Please design the fixed axle on which a small robot's idler wheel turns. All positions are distances from the robot's centre line.

Inboard it sits for good in a plastic pin, bored 3.2 mm from 4 to 22 mm and 5.05 mm from 22 to 36 mm. That pin passes, 4.8 mm thick, through a plastic arm between 12.1 and 19.9 mm. Outboard, the wheel has a 4.0 mm bore, 14 mm long and centred at 60 mm. The wheel's hub reaches in to 47 mm, where its mouth is 5.8 mm wide.

The wheel must turn freely at 67 rpm, with a few tenths of end float, and come off for service. A hard landing puts 14 N across the axle at 60 mm. The end must stay inside 71 mm. Use is indoors and dry, and we need twenty a year.

Alone, the 4.8 mm pin would see 14 x 40.1 / 8.7 = 64 MPa, too much for a plastic, so the axle itself must reach through the arm. Its 3.15 mm shank runs from 10 to 22 mm and is bonded in the bore with 0.05 mm of room for epoxy. At the arm's face it sees 14 x 40.1 = 561 N mm over 3.07 mm³, or 183 MPa. Steel takes that, and 11SMnPb30 bar turns cleanly. Phosphating guards it indoors.

The middle stays at 5 mm, the bar's own size, and its step stops on the socket's floor. Four flutes between 36 and 51 mm leave a cross section that sees only 41 MPa.

The journal is 3.92 mm, 0.08 mm under the bore. The wheel runs between its shoulder and an E-clip in a 3.2 mm groove, with 0.4 mm of float. The clip pulls off for service.

The part in build123d (millimetres):

```python
"""Stub axle. Steel, fluted like a cross axle. Its shank reaches through the arm, and the idler wheel runs on its journal."""

from build123d import *

TRACK_X = 60
BEARING_L = 14
AXLE_RIB = 1.8
PIN_BORE = 3.2
LEAD_IN = 0.3
PIN_TO = 36
SOCKET_FROM = 22
STUB_D, FLUTE_TO, FLUTE_R, BOND = 5, 51, 1.5, 0.05
STUB_FROM, JOURNAL_D, END_PLAY = 10, 3.92, 0.3
CLIP_GROOVE = 3.2
CLIP_SLOT = 0.7
CLIP_LAND = 1.5
JOURNAL_FROM, CLIP_X = TRACK_X - BEARING_L / 2 - END_PLAY / 2, TRACK_X + BEARING_L / 2 + END_PLAY / 2
STUB_TO = CLIP_X + CLIP_SLOT + CLIP_LAND
SIDES = (-1, 1)


def turned(profile):
    """A round piece along z from its half section, as (diameter, z)."""
    with BuildPart() as piece:
        with BuildSketch(Plane.XZ):
            Polygon(*[(d / 2, z) for d, z in profile], align=None)
        revolve(axis=Axis.Z)
    return piece.part


shank = PIN_BORE - BOND
with BuildPart() as stub:
    add(turned([(0, STUB_FROM), (shank - 2 * LEAD_IN, STUB_FROM), (shank, STUB_FROM + LEAD_IN), (shank, SOCKET_FROM), (STUB_D - 2 * LEAD_IN, SOCKET_FROM), (STUB_D, SOCKET_FROM + LEAD_IN),
                (STUB_D, JOURNAL_FROM), (JOURNAL_D, JOURNAL_FROM), (JOURNAL_D, CLIP_X), (CLIP_GROOVE, CLIP_X), (CLIP_GROOVE, CLIP_X + CLIP_SLOT), (JOURNAL_D, CLIP_X + CLIP_SLOT),
                (JOURNAL_D, STUB_TO - LEAD_IN), (JOURNAL_D - 2 * LEAD_IN, STUB_TO), (0, STUB_TO)]))
    with BuildSketch(Plane.YZ.offset(AXLE_RIB / 2), Plane.YZ.offset(-AXLE_RIB / 2 - STUB_D)):
        with Locations(*[(k * (AXLE_RIB / 2 + FLUTE_R), (PIN_TO + FLUTE_TO) / 2) for k in SIDES]):
            SlotOverall(FLUTE_TO - PIN_TO, 2 * FLUTE_R, rotation=90)
    extrude(amount=STUB_D, mode=Mode.SUBTRACT)

result = stub.part
```
